- The hollow motor shaft of a robot joint: it drives a strain wave gear at up to 1,500 rpm.
- Datum: the motor housing's front face, with distances to the rear.
- Wave generator, bore 24 mm, pressed on: -10 to 1 mm.
- Lip seal for a 25 mm shaft: 2 to 6 mm.
- Two bearings, bore 25 mm, pressed on: 7 to 11 and 36.5 to 40.5 mm.
- Magnet ring, bore 40 mm, glued: 13 to 33 mm.
- Brake hub, bore 24 mm with two flats 22.5 apart, sliding: 43.5 to 54.4 mm.
- Encoder ring, bore 22 mm: 54.5 to 57.5 mm.
- A cable tube of 18 mm runs through the middle at a hundredth of the speed, and mustn't touch.
- Torque: 3.5 N m from the motor at peak, 1.5 N m from the brake.
- Grease at the front end. 1,000 a year.

The torque is small; wear and true running decide this piece. A seal lip rubs on it at about 2 m/s, so I use 42CrMo4, turned, hardened under the seal and ground on its seats.

The bore is 19 mm, for 0.5 mm of air round the cable tube. Outside, the diameters fall from the middle to both ends, so that every part slides on from its own end. The magnet ring sits on a 39.95 mm drum and stops against a collar at the front. The bearing journals are 25.01 mm, with shoulders of 27.

The seal's track is 24.95 mm, a little under the bearing's bore, so the front bearing passes over it without scratching it. The wave generator's seat is 24.03 mm, a press fit.

At the rear, two flats carry the brake's hub, which slides on and needs no press force through the bearings. The wall there is still 1.7 mm, and 1.5 mm under the encoder ring.

The part in CadQuery (millimetres):

```python
"""Rotor shaft 25. Z is its axis and points to the front; z = 0 is the joint's seam, so the motor housing's front face lies at z = -39."""

import math
import cadquery as cq

SLIP = 0.03
TIGHT = 0.03
BOND = 0.05
MOTOR_WALL, BALL_W = 11, 4
TRACK_RELIEF = 0.05  # the seal's track is so much under the bearing's bore
STACK_GAP = 3
OVERHANG = 1
REAR_T = 6.5
REAR_BOSS = 1.5
BRAKE_T = 11
RING_HUB = 3

front = 13  # z of the output face
bearing = (20, 60, 85, 18)  # crossed rollers: bore, race, outside, width
spline = (63.5, 67, 85, 10)  # pitch diameter, pilot, outside, width
cup = (40, 34, 20)  # boss diameter, length, bore
motor = (70, 51, 40, 18, 5)  # outside, air gap diameter, rotor bore, stack, end winding
ball = (6705, 25, 32)  # rotor bearings: name, bore, outside
tube = (15, 18, 17)  # bore, outside, tail

z_back = front - bearing[3]  # rear of the output bearing
z_motor = z_back - cup[1]  # front of the motor housing
z_spline = z_motor + spline[3]
z_wall = z_motor - MOTOR_WALL
z_stack = z_wall - STACK_GAP
z_plate = z_stack - motor[3] - motor[4] - 1  # inner face of the rear flange
z_rear = z_plate + REAR_BOSS
z_brake = z_rear - REAR_T
z_end = z_brake - BRAKE_T
z_ring = z_end - 0.5  # shoulder for the motor's encoder ring
flats = ball[1] - 2.5  # across the two that drive the brake's hub
track = ball[1] - TRACK_RELIEF
ring_bore = ball[1] - 3


def eased(corners):
    """An outline in which each corner (u, v, c) is chamfered by c."""
    points = []
    for before, corner, after in zip(corners[-1:] + corners[:-1], corners, corners[1:] + corners[:1]):
        if len(corner) == 2:
            points.append(corner)
        else:
            for other in (before, after):
                share = corner[2] / math.dist(other[:2], corner[:2])
                points.append(tuple(corner[i] + (other[i] - corner[i]) * share for i in (0, 1)))
    return points


def turned(corners):
    """A half section (radius, z) revolved about Z."""
    return cq.Workplane("XZ").polyline(eased(corners)).close().revolve(360, (0, 0), (0, 1))


def rotor_shaft_profile():
    """From the front: seats of wave generator, seal and bearing, the rotor against its collar, rear bearing, brake hub, encoder ring."""
    bore, journal, rotor, shoulder = tube[1] / 2 + 0.5, ball[1] / 2 + 0.005, (motor[2] - BOND) / 2, ball[1] / 2 + 1
    pressed, brake_seat, ring_seat = (ball[1] - 1 + TIGHT) / 2, (ball[1] - 1 - SLIP) / 2, (ring_bore - SLIP) / 2
    collar, rotor_end, end = z_stack + OVERHANG, z_stack - motor[3] - OVERHANG, z_ring - RING_HUB
    return [(bore, z_spline, 0.3), (pressed, z_spline, 0.4), (pressed, z_motor - 1), (track / 2, z_motor - 1, 0.15),
            (track / 2, z_wall + BALL_W + 0.5), (journal, z_wall + BALL_W), (journal, z_wall),
            (shoulder, z_wall), (shoulder, z_wall - 1), (rotor + 1, z_wall - 1, 0.3), (rotor + 1, collar), (rotor, collar), (rotor, rotor_end, 0.5),
            (shoulder, rotor_end), (shoulder, z_rear), (journal, z_rear), (journal, z_brake - 0.5, 0.2), (brake_seat, z_brake - 0.5),
            (brake_seat, z_ring, 0.3), (ring_seat, z_ring), (ring_seat, end, 0.3), (bore, end, 0.3)]


# flats for the brake's hub
flat_x = (flats - SLIP) / 2 + 1
flat_cuts = (
    cq.Workplane("XY", origin=(0, 0, z_ring))
    .pushPoints([(flat_x, 0), (-flat_x, 0)])
    .rect(2, ball[1])
    .extrude(BRAKE_T)
)

result = turned(rotor_shaft_profile()).cut(flat_cuts)
```
